Each axle of a slow magnetic crawler is turned by a worm wheel in a grease sump, and with two axles 600 wheels are needed a year. Measured from the axle's centre, the worm lies 35 mm above and crosses at right angles: it is nitrided steel with one right-hand start, module 1, 18 mm pitch diameter and a 20° pressure angle, and the wheel must turn once for 52 turns of it. The axle is 14 mm thick with a 5 × 5 × 28 mm key that stands out 2 mm, sleeves butt against the hub at 11 mm either side of the middle, and the sump has a radius of 29 mm; the rated torque is 12 N m with peaks of 24, and the drive has no brake, so the pair must lock itself.

With 52 teeth of module 1 the pitch diameter is 52 mm, and (52 + 18) / 2 gives the 35 mm between centres. The worm's lead angle is atan(1 / 18) = 3.2°, small enough for the pair to lock itself.

Against a nitrided steel worm I choose tin bronze, CuSn12, which slides on it without seizing. At the peak the teeth carry 24 / 0.026 = 920 N. The 10 mm face is therefore throated: the teeth curve round the worm and touch it along a line, where straight ones would touch at a point. The blank is turned from cast bar, and the teeth are cut on its reamed bore so that they run true.

The outside is 55 mm, which leaves 1.5 mm to the sump.

The hub is 22 mm long, to fill the space between the sleeves, and 26 mm across. The key needs that length too. It presses with 24 / 0.007 = 3.4 kN on 22 × 2 mm, or 78 MPa; over the 10 mm face alone it would be 171.

The model, in CadQuery:

```python
"""Worm wheel."""

from math import acos, atan, cos, degrees, pi, radians, sin, sqrt, tan
import cadquery as cq

AXLE_D = 14
KEY_W = 5
KEY_RISE = 2.3
WORM_WHEEL_Z, WORM_WHEEL_FACE, WORM_WHEEL_SHIFT = 52, 10, -0.04
WORM_WHEEL_D, WORM_WHEEL_HUB, WORM_WHEEL_HUB_D = 55, 22, 26
WORM_WHEEL_FLARE = 0.2  # each gap opens so much toward the faces
WORM_MODULE = 1
WORM_PITCH_D = 18
WORM_LEAD_ANGLE = degrees(atan(WORM_MODULE / WORM_PITCH_D))
PRESSURE_ANGLE = 20
BACKLASH = 0.05


def tip_circle(module, count, shift, helix=0):
    return module * (count / cos(radians(helix)) + 2 + 2 * shift)


def gear_outline(plane, module, count, shift=0.0, helix=0.0, backlash=BACKLASH):
    """Involute teeth, 2.25 modules deep, one of them on +X."""
    alpha = atan(tan(radians(PRESSURE_ANGLE)) / cos(radians(helix)))
    pitch = module * count / 2 / cos(radians(helix))
    base, tip, root = pitch * cos(alpha), tip_circle(module, count, shift, helix) / 2, pitch - module * (1.25 - shift)
    half = pi / 2 / count + (shift * module * tan(alpha) - backlash / 2) / pitch + tan(alpha) - alpha
    middle = root + (tip - root) * 0.4

    def point(r, tooth, side):
        roll = acos(base / r)
        angle = 2 * pi * tooth / count + side * (half - tan(roll) + roll)
        return r * cos(angle), r * sin(angle)

    outline = plane.moveTo(*point(root, 0, -1))
    for k in range(count):
        outline = (
            outline
            .threePointArc(point(middle, k, -1), point(tip, k, -1))
            .lineTo(*point(tip, k, 1))
            .threePointArc(point(middle, k, 1), point(root, k, 1))
        )
        if k < count - 1:
            outline = outline.lineTo(*point(root, k + 1, -1))
    return outline.close().val()


def throat_shift(z):
    """The worm wheel's profile shift at z from its middle plane: the teeth rise with the worm's pitch circle."""
    r = WORM_PITCH_D / 2
    return WORM_WHEEL_SHIFT + (r - sqrt(r ** 2 - z ** 2)) / WORM_MODULE


sections = []
for share in (-1, -0.5, 0, 0.5, 1):
    z = share * WORM_WHEEL_FACE / 2
    plane = cq.Workplane("XY", origin=(0, 0, z)).transformed(
        rotate=(0, 0, degrees(2 * z / WORM_PITCH_D / WORM_WHEEL_Z))
    )
    sections.append(
        gear_outline(plane, WORM_MODULE, WORM_WHEEL_Z, throat_shift(z), WORM_LEAD_ANGLE,
                     BACKLASH + WORM_WHEEL_FLARE * share ** 4)
    )

blank = (
    cq.Workplane("XY")
    .circle(WORM_WHEEL_D / 2)
    .extrude(WORM_WHEEL_HUB / 2, both=True)
    .rotate((0, 0, 0), (0, 0, 1), 180 / WORM_WHEEL_Z)
)
hub = cq.Workplane("XY").circle(WORM_WHEEL_HUB_D / 2).extrude(WORM_WHEEL_HUB / 2, both=True)

# Bore and DIN 6885 keyway for the axle.
axle = cq.Workplane("XY").circle(AXLE_D / 2).extrude(WORM_WHEEL_HUB, both=True)
key = cq.Workplane("XY").box(
    AXLE_D / 2 + KEY_RISE, KEY_W, 2 * WORM_WHEEL_HUB, centered=(False, True, True)
)

result = (
    cq.Workplane(obj=cq.Solid.makeLoft(sections))
    .intersect(blank)
    .union(hub)
    .cut(axle)
    .cut(key)
)
```
